Beside each eccentric of a robot joint's cranks, a roller cage has to be kept from wandering sideways. This piece does that. It sits on a 20 mm journal, clamped between the eccentric's end face and the inner ring of a taper bearing, which presses on it with up to 8 kN in an emergency stop. The eccentric is 32 mm across and lies 1.5 mm off the journal's axis. The rollers, 8 mm thick, circle it on a 20 mm radius inside a disc's 48.01 mm raceway. That disc moves past and must never be touched or pinched. Each unit takes six, so 18,000 a year.

A washer centred on the journal sees the raceway 1.5 mm off centre, and that fixes its largest size. At 44 mm across, the gap to the raceway's wall is 24.0 − 22 − 1.5 = 0.5 mm at the closest point, or 0.4 mm with the play in the bore. The washer therefore stays inside the raceway's outline and cannot pinch the disc. On its short side it still reaches 20.5 mm from the eccentric's centre, just past the middle of the rollers, so the cage is guided all the way round.

The 20.2 mm bore slips over the journal. The thickness is 2 mm. At 18,000 a year a compound die makes sense: it blanks the outside and pierces the bore of the C45 strip in one stroke. The washer is then hardened, because the cage rubs on it, and ground on both faces, because it lies in the stack that sets the taper bearings' preload.

The model, in CadQuery:

```python
"""Crank washer. Guides a needle cage; the bearing's cone clamps it to the eccentric."""

import cadquery as cq

WASHER_D, WASHER_BORE, WASHER_T = 44, 20.2, 2  # stays inside the raceway, clear of the disc

result = (
    cq.Workplane("XY")
    .circle(WASHER_D / 2)
    .circle(WASHER_BORE / 2)
    .extrude(WASHER_T)
)
```
